- Closes the gap between two chain tracks of a pallet conveyor, so that feet and burst bags don't fall through.
- It lies on two upright steel plates, each 6 mm thick, 459 mm apart over their outer faces. Their top edges are the datum, z 0. Near one end a shaft notch, 80 mm wide, interrupts both edges.
- The conveyor section is 1,595 mm long; the deck stays inside both ends.
- Pallets pass with their undersides at z 20.
- One person may step anywhere on it: 1,000 N.
- Needed: 120 a year, for a dusty indoor hall.

The foot load sets the thickness. The clear span is 459 - 12 = 447 mm. The worst place is an open end, where only a strip about half as wide as the span helps. With both long edges welded, 1,000 N x 0.447 m / 8 gives 56 Nm and, in 3 mm sheet, about 167 MPa. Mild steel S235 stands that; 2 mm sheet would reach about 376 MPa and yield. Beside the shaft notches, where the seat is shorter, the stress is higher and has to be tested.

The top then lies at 3 mm, 17 mm under passing pallets.

The sheet is a plain laser-cut rectangle, 1,550 x 459 mm. Its long edges cover the full 6 mm of both plates, which gives a seat and an edge to weld everywhere but over the shaft notches. It starts 10 mm from one end of the section and stops 35 mm short of the other. No folds or holes are needed.

CAD program (OpenSCAD, mm):

```openscad
// Magazine deck.

$fn = 96;

MAGAZINE = [-3040, -1445];
STRANDS = [-519, 0, 519];
STRAND_RAIL_W = 60;
DECK_T = 3;

function span(section) = section[1] - section[0];

module deck_outline(section) {
    half = (STRANDS[2] - STRAND_RAIL_W) / 2;
    translate([10, -half])
        square([span(section) - 35 - 10, 2 * half]);
}

module make_deck(section) {
    linear_extrude(DECK_T)
        deck_outline(section);
}

make_deck(MAGAZINE);
```
